The disc of a butterfly valve needs a pivot at its lower end, opposite the driven stem. The pivot joins an 18 mm blind socket in the disc, whose mouth is 43.5 mm below the pipe axis and whose full diameter ends 22 mm below that axis in a 118 degree drill point, to a fixed bush of 18 mm bore that spans 49 to 64 mm below the axis. A screwed plug closes the hole with its flat end at 64.5 mm. The shut disc presses 7.5 kN sideways on the pivot and turns 90 degrees; everything stands in water for years. For repair the pivot must come out downward through the bush once the plug is off, with nothing to grip but its lower end. Yearly need: 4,000.

With the plug off, only an end face deep in a hole can be reached, so that face has an M8 thread, 12 mm deep, for a puller.

The rest is a plain pin, 17.94 mm in diameter and 42.5 mm long, with 1 mm chamfers to enter socket and bush. It fills the space between plug and socket; the drill's cone leaves about 0.6 mm of end play.

Taking the 7.5 kN at the middle of the disc's socket, 16 mm from the bush, bending is 122 N·m / 567 mm³ = 215 MPa. Stainless 420 at 30 HRC bears that and stays tough, and no torque passes here that would call for more hardness. The pin is turned from bar, tapped, hardened and then ground on its diameter.

CAD program (CadQuery, mm):

```python
"""Lower stem, upright as fitted; z = 0 is its lower end, 64.5 mm below the pipe axis."""

from math import radians, tan
import cadquery as cq

AXIS_Z = 95
CAP_HEAD = 3
CAP_RECESS = 3.5
STEM_D = 18
PLAY = 0.06
PIVOT_TO = 22
PLUG_L = 30
PULLER = (8, 1.2, 12, 15)  # M8 in the lower stem's end, to draw it out


def tapped(d, pitch, depth, drill_depth, point=140):
    """A blind tapped hole from z = 0 upward, with the drill's point."""
    drill_r = (d - pitch) / 2
    return (
        cq.Workplane("XZ")
        .polyline([
            (0, 0),
            (d / 2, 0),
            (d / 2, depth),
            (drill_r, depth),
            (drill_r, drill_depth),
            (0, drill_depth + drill_r / tan(radians(point / 2))),
        ])
        .close()
        .revolve(360, (0, 0), (0, 1))
    )


PLUG_TOP = -AXIS_Z + CAP_RECESS - CAP_HEAD + PLUG_L
PIVOT_L = -PIVOT_TO - PLUG_TOP

r = (STEM_D - PLAY) / 2
stem = (
    cq.Workplane("XY")
    .circle(r)
    .extrude(PIVOT_L)
    .faces("<Z or >Z")
    .edges()
    .chamfer(1)
    .cut(tapped(*PULLER))
)

result = stem
```
